- Balances a 90 kg arm that moves 2400 mm at 500 mm/s; it runs the other way inside a column. 80 a year.
- Shaft: 216 x 146 inside, 3085 high. Allow 60 of overrun at each end. M5 studs stand 3 into it from both side walls, at y -38.5 and -8.5; no wheel may run over them.
- Datum: shaft's middle, y to the rear. Two ropes end in M6 studs at x ±36, y 1.5.
- Guided by seven wheels, 40 diameter and 15 wide, on 8 mm shoulder screws with M6 threads. Five run on fixed pins against the rear wall and one side wall.
- Two wheels sit on leaf springs, 28 wide, which press against the opposite walls. The leaves stand 110 above the weight, and each takes two M5 screws, 15 and 45 below the weight's top, at x 0 on the front and y 15 on the side.
- It must not touch the walls. Dry, little dust.

Room in height decides the material. The shaft leaves 3085 - 2400 - 120 - 110 = 455 mm for the weight itself. With 8 mm of air all round, and 5 at the studs' ends, the section is 200 x 130 mm. Cast iron would need 480 mm for 90 kg; steel needs 440. So it is a length sawn from steel bar, with no pattern to pay for.

Five notches, milled in from the sides, take the fixed wheels: three against the rear wall and two against one side. The wheels stand out just far enough to meet the walls across the 8 mm gap. The notches cost about 2 kg, and with its wheels the weight comes to about 88 kg; the drive carries the small difference.

The rope threads lie almost over the centre, so it hangs straight. The springs are screwed to the front and the free side, opposite the fixed wheels.

The model, in FreeCAD:

```python
"""Counterweight."""

import math
import FreeCAD as App
import Part
from FreeCAD import Vector

RAILS = {25: dict(top=40)}
FACE_Y = 30
FACE_T = 15.5
SHAFT_Y = FACE_Y + FACE_T
WEIGHT = (200, 130, 440)
WEIGHT_GAP = 8
WHEEL_D = 40
WHEEL_PIN = (8, 16, 6)
WHEEL_NOTCH = (24, 34, 70)
WHEEL_END = 60
BLADE = (30, 1.5, 170)
BLADE_LAP = 60
SHEAVE_D = 140
ROPE_X = 36
SADDLE_Y, SADDLE_T = FACE_Y - RAILS[25]["top"], 20
THREAD = {5: 0.8, 6: 1}
X = Vector(1, 0, 0)
Y = Vector(0, 1, 0)
Z = Vector(0, 0, 1)


def frame(origin, z):
    return App.Placement(Vector(*origin), App.Rotation(Z, z))


def spots(normal, points):
    return [frame(p, normal) for p in points]


ROPE_Y = SADDLE_Y - SADDLE_T / 2
WEIGHT_Y = SHAFT_Y + WEIGHT_GAP + WEIGHT[1] / 2
WHEEL_IN = WHEEL_D / 2 - WEIGHT_GAP
REAR_WHEELS = [frame((s * (WEIGHT[0] / 2 - WHEEL_NOTCH[0]), WEIGHT[1] / 2 - WHEEL_IN, z), X * s)
               for s, z in ((1, WHEEL_END), (-1, WHEEL_END), (-1, WEIGHT[2] - WHEEL_END))]
SIDE_WHEELS = spots(Y, [(WHEEL_IN - WEIGHT[0] / 2, WEIGHT[1] / 2 - WHEEL_NOTCH[0], z) for z in (WHEEL_END + 85, WEIGHT[2] - WHEEL_END - 85)])
BLADES = [App.Placement(Vector(0, -WEIGHT[1] / 2, WEIGHT[2] - BLADE_LAP), App.Rotation()),
          App.Placement(Vector(WEIGHT[0] / 2, 15, WEIGHT[2] - BLADE_LAP), App.Rotation(Z, 90))]
BLADE_FIX = spots(Y * -1, [(0, 0, z) for z in (15, 45)])  # in a blade's frame
WEIGHT_ROPES = spots(Z, [(x, ROPE_Y + SHEAVE_D - WEIGHT_Y, WEIGHT[2]) for x in (-ROPE_X, ROPE_X)])


def tap(places, m, length, grip=0):
    """Tapped holes for these screws: blind, with the thread two pitches and the drill four past the tip."""
    pitch = THREAD[m]
    deep, core = length - grip + 2 * pitch, round(m - pitch, 1) / 2
    end = deep + 2 * pitch
    tip = 0.6 * core
    thread = Part.makeCylinder(m / 2, deep + 0.5, Vector(0, 0, -deep))
    drill = Part.makeCylinder(core, end - deep, Vector(0, 0, -end))
    point = Part.makeCone(0, core, tip, Vector(0, 0, -end - tip))
    hole = thread.fuse([drill, point])
    return [hole.transformed(p.toMatrix()) for p in places]


a, b, long = WHEEL_NOTCH
weight = Part.makeBox(*WEIGHT, Vector(-WEIGHT[0] / 2, -WEIGHT[1] / 2, 0))
for places, wide, deep in ((REAR_WHEELS, a, b), (SIDE_WHEELS, b, a)):
    for x, _, z in (tuple(p.Base) for p in places):
        notch = Part.makeBox(2 * wide, 2 * deep, long,
                             Vector(math.copysign(WEIGHT[0] / 2, x) - wide, WEIGHT[1] / 2 - deep, z - long / 2))
        notch = notch.makeFillet(11, [e for e in notch.Edges if e.BoundBox.XLength > 1])
        weight = weight.cut(notch)

holes = tap(REAR_WHEELS + SIDE_WHEELS, WHEEL_PIN[2], 11)
holes += tap([f * p for f in BLADES for p in BLADE_FIX], 5, 10, BLADE[1])
holes += tap(WEIGHT_ROPES, 6, 16)
weight = weight.cut(holes).removeSplitter()

result = weight
Part.show(result)
```
